The cables of a robot end in a heavy connector beside a steel post, and this piece carries the connector's fixed half upright, facing the operator. That half has a foot of 117 x 57 mm with four 5.5 mm holes on 105 x 45 mm, its long side level. Its earth lead comes out of the end toward the post and needs a fixing point for an M5 ring terminal, 10 mm wide, close by. Pulling the mating hood off takes up to 100 N, straight toward the operator. Screws can be reached only from the front, and the piece may stand out 200 mm from the post's side. It is painted with the frame; 25 a year.

A flat plate on edge, welded to the post's side by one end, is enough. It is 170 x 80 mm in S235, laser-cut, with R8 at the free corners.

The connector's middle lies 98 mm from the post. This leaves 39.5 mm between its foot and the post, where the earth screw sits 18 mm from the post and 18 mm below the centreline, clear of weld and foot.

The 100 N pull bends the plate about its thin direction. At 4.76 mm thick the stress at the weld is 100 x 98 / 302 = 32 MPa, and the connector gives about 0.2 mm.

With access from the front only, nuts behind would be awkward. All five holes are tapped M5 instead; the plate holds nearly six threads. For painting, the threads are plugged and a spot of 14 mm round the earth hole is masked on the front, so that the ring terminal lies on bare steel.

The model, in FreeCAD:

```python
"""Connector shelf. Its end at x = SHELF_L - HOOD_X is welded to the post; the origin lies behind the connector. Drawn lying flat: once welded, +Y is up and +Z faces the operator."""

import FreeCAD as App
import Part
from FreeCAD import Vector

SHELF_L = 170
SHELF_W = 80
SHELF_T = 4.76
SHELF_R = 8
HOOD_HOLES = (105, 45)
HOOD_X = 72
EARTH_ON_SHELF = (80, -18)


def grid_of(x, y):
    return [(a * x / 2, b * y / 2) for a, b in ((-1, -1), (1, -1), (1, 1), (-1, 1))]


shelf = Part.makeBox(SHELF_L, SHELF_W, SHELF_T, Vector(-HOOD_X, -SHELF_W / 2, 0))
corners = [
    e for e in shelf.Edges
    if abs(e.CenterOfMass.x + HOOD_X) < 0.01 and abs(e.CenterOfMass.z - SHELF_T / 2) < 0.01
]
shelf = shelf.makeFillet(SHELF_R, corners)

holes = [
    Part.makeCylinder(5 / 2, SHELF_T + 2, Vector(x, y, -1))
    for x, y in grid_of(*HOOD_HOLES) + [EARTH_ON_SHELF]
]
shelf = shelf.cut(holes)

result = shelf
Part.show(result)
```
